On a drone with an inverted V-tail, this piece joins the left boom to a tail panel that rises inwards at 34° and carries up to 12 N of air load. With x forward from the boom's rear end and span measured along the panel from the boom axis, the 20 mm boom (18 mm bore, full of leads) enters from the front and is crossed by an upright 3 mm pin at x 48; the panel's 143 mm chord runs from x 61 to -82, its 0.8 mm skins start at span 35, its 8 mm spar lies at x 32, and its control surface turns on a 2 mm pin at x -36. It also houses a servo with a 23.5 × 8 mm case, output at x 9 and lugs at span 42, and a 34 × 12 × 3.5 mm light on the outer face at x -32, span 24, and takes a cap with a 20 mm spigot at x -59, on which the aircraft stands; 150 a year.

Socket, panel root, servo seat and slanting lead channels meet at an odd angle. Printing makes them in one piece without tooling. I use ASA for sunlight, and print with the socket upright so that its bore comes out round.

The socket is 23.5 mm outside and 20.3 mm inside, for a 0.15 mm glue line. The boom enters 63 mm and stops on an inner ring, which keeps a 17 mm opening for the leads. The cross pin fixes the panel's angle. Behind the ring the same bore takes the cap.

A spigot 7 mm long fits inside the skins. The spar's hole begins at span 13, just outside the socket, and grips 29 mm of the tube.

The servo's pocket is open to the inner face, so its arm and rod stay off the outside. The cut for the case goes through the full thickness, so it starts at span 35, where the outer skin covers it. Started at 34.5, for more room above the case, it would leave a slit 0.5 mm wide and 24 mm long beside the skin, where rain could reach the servo. The case's top, at span 35.5, clears the cut's end by 0.5 mm. Its two lug screws cut their threads in 1.7 mm holes. The light sits in a shallow recess, and separate channels of 6 and 3.5 mm bring the leads to servo and light.

CAD program (CadQuery, mm):

```python
"""Left tail root. The boom's rear end, the brief's x 0, is at x = -738 here; y runs along the span from the boom's axis, and the finished piece's outer face looks to -z."""

import cadquery as cq
from math import cos, hypot, radians, sin

BOND = 0.15
TAIL_WALL = 0.8
CHORD = [0, 0.008, 0.03, 0.07, 0.13, 0.21, 0.31, 0.43, 0.56, 0.69, 0.81, 0.92, 1]
TAIL_FOIL = [0, 0.2, 0.39, 0.59, 0.78, 0.93, 1, 0.95, 0.78, 0.56, 0.345, 0.145, 0]
EDGE = 0.8  # half the trailing edge's thickness
BOOM_D = 20
BOOM_BORE = 18
REAR_BOOM = (-333, -738)
CLOCK_PIN = 3
TAIL_PIN_X = -690
TAIL_ANGLE = 34
TAIL_LE = -677
TAIL_TE = -820
TAIL_HALF = 6.3
TAIL_ROOT = 35
SPIGOT = 7
TAIL_SPAR_X, TAIL_SPAR_D, TAIL_HINGE_X = -706, 8, -774
SOCKET_D = 23.5
SOCKET_FRONT = -675
SOCKET_REAR = -797
LIGHT_X, LIGHT_SPAN, LIGHT_SIZE, LIGHT_SEAT = -770, 24, (34, 12, 3.5), 2.5
COVE = 3
HINGE_PIN = 2
ROD_L = 45
SERVO_ARM = 9
SERVO_CASE, SERVO_LUGS = (-17.5, 6, 8, -20, 6.5), (-20, 8.5)  # x from, x to, thickness, bottom, top; lug holes
PILOT_HOLE = 1.7


def block(x0, x1, y0, y1, z0, z1):
    """A box between two corners."""
    return cq.Workplane(origin=(x0, y0, z0)).box(x1 - x0, y1 - y0, z1 - z0, centered=False)


def rod(start, end, d):
    """A round bar from one point to another."""
    way = cq.Vector(end) - cq.Vector(start)
    return cq.Workplane(cq.Plane(start, normal=way)).circle(d / 2).extrude(way.Length)


def tail_section(wall=0):
    """The tail's aerofoil as points (x, z), less a wall."""
    row = [(TAIL_LE + (TAIL_TE - TAIL_LE) * c, TAIL_HALF * s + EDGE * c) for c, s in zip(CHORD, TAIL_FOIL)]
    upper = []
    for j in range(1, len(row)):
        before, after = row[j - 1], row[min(j + 1, len(row) - 1)]
        dx, dz = after[0] - before[0], after[1] - before[1]
        length = hypot(dx, dz)
        x, z = row[j][0] - wall * dz / length, row[j][1] + wall * dx / length
        if z > 0.3:
            upper.append((x, z))
    return upper[::-1] + [(TAIL_LE - wall, 0)] + [(x, -z) for x, z in upper]


def panel(y0, y1, wall=0):
    """A length of the tail's aerofoil along the span."""
    points = tail_section(wall)
    return (
        cq.Workplane("XZ", origin=(0, y0, 0))
        .spline(points, parameters=list(range(len(points))))
        .close()
        .extrude(y0 - y1)
    )


SERVO_SPAN = TAIL_ROOT + SPIGOT
TAIL_WEB_X = TAIL_HINGE_X + COVE + 0.5


def make_right_tail_root():
    """Socket for the boom, and the panel's root with the servo's pocket and the light's seat."""
    servo = TAIL_HINGE_X + ROD_L
    spigot = panel(TAIL_ROOT, SERVO_SPAN, TAIL_WALL + BOND).cut(
        block(TAIL_TE - 1, TAIL_WEB_X, TAIL_ROOT - 1, SERVO_SPAN + 1, -10, 10)
    )
    root = (
        panel(9, TAIL_ROOT)
        .union(spigot)
        .union(rod((SOCKET_REAR, 0, 0), (SOCKET_FRONT, 0, 0), SOCKET_D))
        .cut(block(TAIL_TE - 1, SOCKET_REAR, 0, SOCKET_D / 2 + 0.3, -10, 10))
        .cut(rod((SOCKET_REAR, 0, 0), (SOCKET_FRONT, 0, 0), BOOM_D + 0.3))
    )
    # the chamfer at the bore's mouth
    root = root.faces(">X").edges(cq.selectors.RadiusNthSelector(0)).chamfer(0.4)

    shoulder = (
        cq.Workplane("YZ", origin=(REAR_BOOM[1] - BOND, 0, 0))
        .circle((BOOM_D + 1) / 2)
        .circle((BOOM_BORE - 1) / 2)
        .extrude(-4)
    )
    root = root.union(shoulder)  # the boom's shoulder

    pin = cq.Vector(TAIL_PIN_X, 0, 0)
    upright = cq.Vector(0, sin(radians(TAIL_ANGLE)), cos(radians(TAIL_ANGLE))) * SOCKET_D
    root = (
        root.cut(rod(pin - upright, pin + upright, CLOCK_PIN + 0.1))
        .cut(rod((TAIL_SPAR_X, 13, 0), (TAIL_SPAR_X, SERVO_SPAN, 0), TAIL_SPAR_D + 0.3))
        .cut(rod((TAIL_HINGE_X, TAIL_ROOT - 8, 0), (TAIL_HINGE_X, TAIL_ROOT, 0), HINGE_PIN + 0.3))
        .cut(block(servo + SERVO_CASE[0] - 0.3, servo + SERVO_CASE[1] + 0.3, TAIL_ROOT, SERVO_SPAN, -10, 10))  # only where the outer skin covers it
        .cut(block(servo + SERVO_CASE[0] - 0.3, servo + 8, SERVO_SPAN - SERVO_ARM - 3.5, TAIL_ROOT, -10, 3.5))
    )
    for x in SERVO_LUGS:
        root = root.cut(rod((servo + x, SERVO_SPAN, 0), (servo + x, TAIL_ROOT, 0), PILOT_HOLE))
    root = root.cut(rod((REAR_BOOM[1] - 16, 0, 0), (REAR_BOOM[1] - 4, TAIL_ROOT - 4, 0), 6))  # servo lead
    root = root.cut(rod((REAR_BOOM[1] - 12, 4, 0), (LIGHT_X + 8, LIGHT_SPAN - 2, LIGHT_SEAT), 3.5))  # the light's lead
    seat = cq.Workplane(origin=(LIGHT_X, LIGHT_SPAN, LIGHT_SEAT)).box(
        LIGHT_SIZE[0] + 0.4, LIGHT_SIZE[1] + 0.4, 10, centered=(True, True, False)
    )
    return root.cut(seat)


result = make_right_tail_root().mirror("XY")
```
